- Beam across the front of a patient's pelvis, on which two support arms slide to set the width.
- Datum: the machine's centre plane and the beam's own axis.
- Carrier: an upright 15 mm steel plate on the centre plane.
- Arms: 52 mm wide, gripping the beam all round without turning. Each is set at 100 to 175 mm from centre in steps of 15 by a 7 mm dog point from below. An M6 screw on top, 69 from centre, stops its inward travel.
- End plates: 3 mm steel, 45 × 35, welded over both ends of the beam. They close it and stop the arms' outward travel.
- Centring springs: seats with 8 mm spigots press on the front face at ±60, mid-height.
- Load per arm: 590 N down, acting 285 mm behind the axis and up to 265 from centre, with 412 N inward, 94 mm below the axis.
- Wiped with disinfectant.
- One per machine, 100 machines a year.

Each arm bends the beam and twists it, and must not turn on it, so a rectangular closed tube suits all three. I use S235, 40 × 30 × 3, sawn to 402 mm so that an arm at its widest setting is still fully supported.

Bending beside the carrier is 590 × 257 + 412 × 94 = 190 N m, or about 60 MPa. The inward pull also bends the beam sideways by 412 × 285 = 117 N m, about 30 MPa more. The twist of 590 × 285 = 168 N m adds 28 MPa of shear. Together they stay well below the steel's yield.

Six holes of 7.2 mm on each side of the underside take the dog point. They locate the arm and hold it against the inward pull, which bears on a hole's edge with 412 / (7 × 3) = 20 MPa; the tube's faces carry the weight. Stop screws are tapped into the top wall, and two 8 mm holes in front take the spring seats. The bar is drilled and tapped first, then welded to its carrier and end plates, and painted, as bare S235 would rust under the disinfectant.

The part in CadQuery (millimetres):

```python
"""Cross bar."""

import cadquery as cq

SIDES = (-1, 1)  # left, right

TUBE_T = 3
INDEX_D = 7.2
YOKE_W = 40
YOKE_H = 30
TWIST_SPRING_Y = 60
ARM_IN = 30
ARM_OUT = 45
ARM_STEP = 15
ARM_Y = 130
ARM_W = 52
INDEX_YS = range(ARM_Y - ARM_IN, ARM_Y + ARM_OUT + 1, ARM_STEP)  # the knob's dog point sets the width, and carries none of the weight
ARM_STOP_Y, YOKE_HALF = INDEX_YS[0] - ARM_W / 2 - 5, INDEX_YS[-1] + ARM_W / 2


def box_section(width, height, wall, radius, half):
    outer = cq.Workplane("XY").box(width, 2 * half, height).edges("|Y").fillet(radius)
    inner = (
        cq.Workplane("XY")
        .box(width - 2 * wall, 2 * half, height - 2 * wall)
        .edges("|Y")
        .fillet(radius - wall)
    )
    return outer.cut(inner)


bar = (
    box_section(YOKE_W, YOKE_H, TUBE_T, 5, YOKE_HALF)
    .copyWorkplane(cq.Workplane("YZ", origin=(-YOKE_W / 2, 0, 0)))
    .pushPoints([(s * TWIST_SPRING_Y, 0) for s in SIDES])
    .circle(8 / 2)
    .cutBlind(TUBE_T)
    .copyWorkplane(cq.Workplane("XY", origin=(0, 0, YOKE_H / 2)))
    .pushPoints([(0, s * ARM_STOP_Y) for s in SIDES])
    .circle(6 / 2)
    .cutBlind(-TUBE_T)
    .copyWorkplane(cq.Workplane("XY", origin=(0, 0, -YOKE_H / 2)))
    .pushPoints([(0, s * y) for s in SIDES for y in INDEX_YS])
    .circle(INDEX_D / 2)
    .cutBlind(TUBE_T)
)

result = bar
```
